Design the shaft of a 56 mm stepper motor: 1.2 N m peak, up to 700 rpm. All positions are measured back from its front end. A belt pulley with a 6 mm bore covers the first 18; the belt pulls 160 N sideways at 9. Two 608 bearings, 8 bore and 7 wide, lie at 28.5 to 35.5 and 74.5 to 81.5, and a spring pushes the rear one forward. Between them a rotor pack with a 10 bore sits from 40.5 to 70.5; it has an axially magnetised disc between two steel stacks, so the shaft must not short its flux. An encoder disc's hub, 6 bore and 7 long, begins at 110.5, and its M3 set screw bears 4 further back. The pulley and front bearing go on from the front, the rest from the rear. Annual quantity is 1,000.

Ordinary steel would lead the magnet's flux through the shaft, so I use 303 stainless, which is practically non-magnetic. The shaft is 118.5 mm long, turned between centres from both ends, with the seats ground.

A 12 mm collar between front bearing and rotor stops both. From there the diameters fall toward each end, so every piece slides on from its own side. The 10.03 mm rotor seat runs on to 74.5 and forms the rear bearing's shoulder. Next to the 8.006 mm bearing seats the shaft drops to 7.5, so the bearings are pressed only over their last 8 mm.

The belt's centre is 23 mm ahead of the front bearing's. Bending there is 160 × 23 = 3,680 N mm, or 73 MPa on 8 mm. Torsion in the 6 mm pulley seat is 28 MPa, and 32 MPa in the 5.78 mm core under the knurl. That seat is 6.02 mm for a 6 mm bore, but a smooth press can't be trusted with the torque: an H7 bore can take 0.012 of the 0.02 mm, and roughness and the shaft's own tolerance the rest. So a straight knurl 4 mm long, 9 mm from the front end, carries the 1.2 N m; the smooth seat ahead of it centres the pulley. The knurl is rolled after the grinding and stands 6.2 mm across. Even in a 6.012 mm bore its 38 ridges bite 0.094 mm deep. That is 38 × 4 × 0.094 = 14 mm² of flank, on which 1.2 N m presses with 390 N, or 28 MPa: little even for an aluminium pulley. A flat 0.5 mm deep at the rear takes the set screw.

CAD program (CadQuery, mm):

```python
"""Motor shaft."""

import math
import cadquery as cq

PRESS = 0.03
SEAT_GRIP = 0.006
LIGHT_PRESS = 0.02
DEPTH = 50
COVER_T = 15
COVER_X = -DEPTH - COVER_T
BELT_W = 15
PULLEY_X, PULLEY_FACE = -40.5, BELT_W + 1
FLANGE_T = 1
FRONT_CAP_L = 13
STACK_L = 34
STACK_X = COVER_X - FRONT_CAP_L
REAR_CAP_X = STACK_X - STACK_L
MID = (8, 22, 7)  # bearing 608
ROTOR_STACK_L = 14
MAGNET_L = 2
FRONT_WEB = 3
FRONT_BEARING_X, REAR_BEARING_X = COVER_X - FRONT_WEB, REAR_CAP_X - 2
SHAFT_X, ROTOR_X = PULLEY_X + FLANGE_T, STACK_X - (STACK_L - 2 * ROTOR_STACK_L - MAGNET_L) / 2
PINION_SEAT_D, ROTOR_SEAT_D, ROTOR_COLLAR_D, SHANK_D, DISC_SEAT_D, DISC_SEAT_L, DISC_FLAT = 6, 10, 12, 7.5, 6, 8, 0.5
DISC_X = -150
CENTRE_D = 1.6  # centre holes of the shaft
SHAFT_KNURL_AT, SHAFT_KNURL_L = 9, 4  # on the pulley's seat, from the shaft's end; clear of the shoulder
SHAFT_KNURL_D, KNURL_GROOVES, KNURL_FLANK = 6.2, 38, 0.3  # straight, pitch 0.5, rolled after the seat is ground


def turned(outside, inside):
    """Revolves a section. Both lists are (diameter, z) from front to rear."""
    points = [(d / 2, z) for d, z in [*outside, *inside[::-1]]]
    return cq.Workplane("XZ").polyline(points).close().revolve(360, (0, 0, 0), (0, 1, 0))


MOTOR_PINION_L = PULLEY_FACE + 2 * FLANGE_T


def shaft_z(x):
    return x - SHAFT_X


SHAFT_L = SHAFT_X - DISC_X + DISC_SEAT_L
SHAFT_STEPS = [(PINION_SEAT_D + LIGHT_PRESS, -MOTOR_PINION_L), (SHANK_D, shaft_z(FRONT_BEARING_X + 1)), (MID[0] + SEAT_GRIP, shaft_z(FRONT_BEARING_X - MID[2])),
               (ROTOR_COLLAR_D, shaft_z(ROTOR_X)), (ROTOR_SEAT_D + PRESS, shaft_z(REAR_BEARING_X)), (MID[0] + SEAT_GRIP, shaft_z(REAR_BEARING_X - MID[2] - 1)),
               (SHANK_D, shaft_z(DISC_X)), (DISC_SEAT_D - 0.02, -SHAFT_L)]


def stepped(steps, lead=0.2):
    """The outline of a stepped shaft, with a lead-in on every step."""
    points, z, before = [], 0, 0
    for k, (d, end) in enumerate(steps):
        after = steps[k + 1][0] if k + 1 < len(steps) else 0
        points += [*[(d - 2 * lead, z)] * (d - before > 1), (d, z - lead)] if d > before else [(d, z)]
        points += [(d, end + lead), *[(d - 2 * lead, end)] * (d - after > 1)] if d > after else [(d, end)]
        z, before = end, d
    return points


centre_depth = CENTRE_D / 2 / math.tan(math.radians(30))
centres = [(CENTRE_D, 0), (0, -centre_depth), (0, centre_depth - SHAFT_L), (CENTRE_D, -SHAFT_L)]

# the knurl: a raised band with V grooves
knurl = cq.Workplane("XY", origin=(0, 0, -SHAFT_KNURL_AT))
band = knurl.circle(SHAFT_KNURL_D / 2).extrude(-SHAFT_KNURL_L)
grooves = (
    knurl.polarArray(SHAFT_KNURL_D / 2, 0, 360, KNURL_GROOVES)
    .polygon(4, KNURL_FLANK * math.sqrt(2))
    .extrude(-SHAFT_KNURL_L)
)

flat = (
    cq.Workplane("XY")
    .box(DISC_SEAT_D, 1, DISC_SEAT_L - 1, centered=(True, False, False))
    .translate((0, DISC_SEAT_D / 2 - DISC_FLAT, -SHAFT_L))
)

result = turned(stepped(SHAFT_STEPS), centres).union(band).cut(grooves).cut(flat)
```
